Design the padding over the fingernail end of a powered therapy glove. Above it, glued to the cloth, is a stiff plate that takes the actuator's thrust and tips forward with about 0.23 N m, so its front edge presses down on the finger.

Take the last fold line of the cloth as zero. The plate runs from 1.5 to 22 mm, is 18 mm wide with a rounded front (corner radius 8.5 mm, and 3 mm at the rear), and stands 1.3 mm below the cloth. The cloth is 25 mm wide and ends at 24.5 mm in half an ellipse 13 mm long. A pocket is sewn round its rim and leaves 23 mm of width inside. Another layer of padding ends at zero.

Skin contact, indoors, with some sweat. Four go into each glove, 120,000 a year.

With the plate 1.3 mm proud, thin knit would let its edge through. I use 3 mm knit-faced foam, which swells over the plate and leaves 1.7 mm under it once pressed level with the foam beside it. With its rounded corners the plate's 18 × 20.5 mm has a section modulus of about 930 mm³, so the moment gives about 226 / 930 = 0.24 MPa at the front edge, so the foam will be pressed well down there, and comfort has to be tried on hands. The sum counts on the cloth and the pocket to hold the plate's rear half down, as foam can't pull on skin; where they give, the front presses harder.

The outline is a tongue, die-cut: 22 mm wide, straight for 11.5 mm, then half an ellipse 11.5 mm long. It keeps 1.5 mm inside the cloth's edge at the sides and the tip, which leaves the rim free for the pocket's seam. It reaches 2 mm beyond the plate at each side, 1.5 mm behind it and 1 mm ahead.

The square end starts right at the fold and butts against the next layer, so only the cloth bends there.

CAD program (FreeCAD, mm):

```python
"""Fingertip lining."""

import math

import FreeCAD as App
import Part
from FreeCAD import Vector

LINING, LINING_W = 3, 22  # knit-faced foam between the plates and the skin
STRIP_W = 25  # cloth along a digit
LEAST_LAP = 6.5  # of the lining beyond a seam
TIP_MARGIN = 11.5  # cloth beyond the middle of a tip bracket
FINGER_NOSE = 13
TIP_PITCH = 18
BRACKET_SHIFT = 1.5
TIP_FOOT = TIP_PITCH + BRACKET_SHIFT  # from the last clip
FINGERTIP = (TIP_MARGIN, FINGER_NOSE)


def tongue(width, full, nose):
    """A strip that is full long at its whole width and ends in half an ellipse."""
    sides = Part.makePolygon([
        Vector(-width / 2, full, 0),
        Vector(-width / 2, 0, 0),
        Vector(width / 2, 0, 0),
        Vector(width / 2, full, 0),
    ])
    # the major axis runs along the strip
    ellipse = Part.Ellipse(Vector(0, full + nose, 0), Vector(width / 2, full, 0), Vector(0, full, 0))
    end = Part.ArcOfEllipse(ellipse, -math.pi / 2, math.pi / 2).toShape()
    return Part.Face(Part.Wire(sides.Edges + [end]))


def tip_lining_pattern(margin, nose):
    """From the last fold to the end of the pocket."""
    return tongue(LINING_W, TIP_FOOT + margin - nose - LEAST_LAP, nose - (STRIP_W - LINING_W) / 2)


tip = FINGERTIP
pattern = tip_lining_pattern(*tip)
thickness = LINING

result = pattern.extrude(Vector(0, 0, -thickness))
Part.show(result)
```
